A treadmill's 18 mm MDF running board needs stiffening across its underside, where the runner's feet land. Two stiffeners per machine make 40,000 a year.

- The board lies on rubber cushions in two rows, 250 mm to each side of the centre line.
- For the stiffeners it may be drilled only on those two lines, because the belt runs between them. The holes are for M6 screws.
- The return run of the belt passes 28 mm below the board. Board and stiffener sink a few millimetres at each step.
- The frame's side members are 544 mm apart.
- Load: two thirds of a running footfall, 2,050 N, on a 100 mm wide foot at mid-span. The board carries the rest.
- Tools reach it from below before the board is fitted.

Depth is what stiffens, and the belt limits it. A tube 20 mm deep leaves 8 mm for the board to sink, so I use 40 x 20 x 1.5 mm stock steel tube, laid flat. It is 530 mm long and stays 7 mm clear of the frame at each end.

At mid-span the load gives 2,050 x (500/4 - 100/8) = 231 N·m. On a modulus of 1.10 cm³ that is 210 MPa, under the 235 of S235 but not by much, so the tube belongs in the endurance test. A very hard step can still bring it down onto the belt.

The screws stand 500 mm apart. Each clamps only the upper wall, through a 6.6 mm hole, so it can't crush the tube. A 16 mm hole in the lower wall lets nut and socket through. Sawing, drilling and powder coating are all the work.

The part in OpenSCAD (millimetres):

```openscad
// Support tube. x runs along it from one end, with the centre line at x = 265; the board lies on its upper face, z = 10.

$fn = 96;

M6 = 6.6;
CUSHION_Y = 250;
W = 40;
H = 20;
WALL = 1.5;
LENGTH = 2 * CUSHION_Y + 30;  // along x
R = 3;
ACCESS = 16;
DEPTH = 4;
HOLES = [[15, 0], [2 * CUSHION_Y + 15, 0]];
eps = 0.01;

module rounded_rect(w, h, r) {
    offset(r) offset(delta = -r) square([w, h], center = true);
}

module tube() {
    rotate([90, 0, 90])
        linear_extrude(LENGTH)
            difference() {
                rounded_rect(W, H, R);
                rounded_rect(W - 2 * WALL, H - 2 * WALL, R - WALL);
            }
}

// A screw clamps only the tube's top wall; its nut and the socket pass through the bottom wall.
module screws() {
    for (p = HOLES)
        translate([p[0], p[1], H / 2 - DEPTH])
            cylinder(d = M6, h = DEPTH + eps);
}

module access() {
    for (p = HOLES)
        translate([p[0], p[1], -H / 2 - eps])
            cylinder(d = ACCESS, h = DEPTH + eps);
}

difference() {
    tube();
    screws();
    access();
}
```
